The earthed rubber jacket of a high-voltage plug ends near the plug's mouth in a thin spigot: 68 mm outside, 44.5 mm long and only 2 mm thick, in front of a shoulder 72.6 mm across. This part covers the spigot and must insulate. Afterwards, insulating rubber is injected under pressure inside the jacket and forms the cuff beyond it, also 72.6 mm outside; the spigot must not burst outward, and the two rubbers must join firmly and flush. Outdoor use, under water at times, −40 to 65 °C; 100,000 a year.

Left bare, the 2 mm spigot would be blown out against the tool by the injected rubber. A finished sleeve on it fills the gap and passes that pressure on to the tool, so this piece has to be moulded and cured first.

It is insulating EPDM, pressed between a pot and a mandrel, with the flash at the two ends. The bore is 67.4 mm, 0.6 mm under the spigot, so it stretches on and lies tight in its cement. The outside is 72.6 mm, flush with the shoulder, which makes the wall 2.6 mm.

The sleeve runs 8 mm past the spigot's end. Over that length its inside opens from 68 to 71 mm and the wall thins to 0.8 mm. The injected rubber flows under this scarf and bonds along a slope, with far more area than a butt joint on the wall's end would give.

CAD program (CadQuery, mm):

```python
"""Cuff sleeve."""

import cadquery as cq

WALL = 2
HEAD_R = 34
JACKET_END_X = 109.5
CUFF_R = 36.3
SLEEVE_X0, SLEEVE_X1 = 65, 117.5  # premoulded: it backs the jacket's thin end, which the insulation's shot would blow out to the steel
SCARF_R = 35.5  # beyond the jacket the sleeve tapers, and the insulation is vulcanised under it
GRIP = 0.3  # stretch a side, of the sleeve on the spigot


bore, lap, length = HEAD_R - GRIP, JACKET_END_X - SLEEVE_X0, SLEEVE_X1 - SLEEVE_X0

result = (
    cq.Workplane("XZ")
    .polyline([(bore, 0), (CUFF_R, 0), (CUFF_R, length), (SCARF_R, length), (HEAD_R, lap), (bore, lap - WALL)])
    .close()
    .revolve(360, (0, 0, 0), (0, 1, 0))
)
```
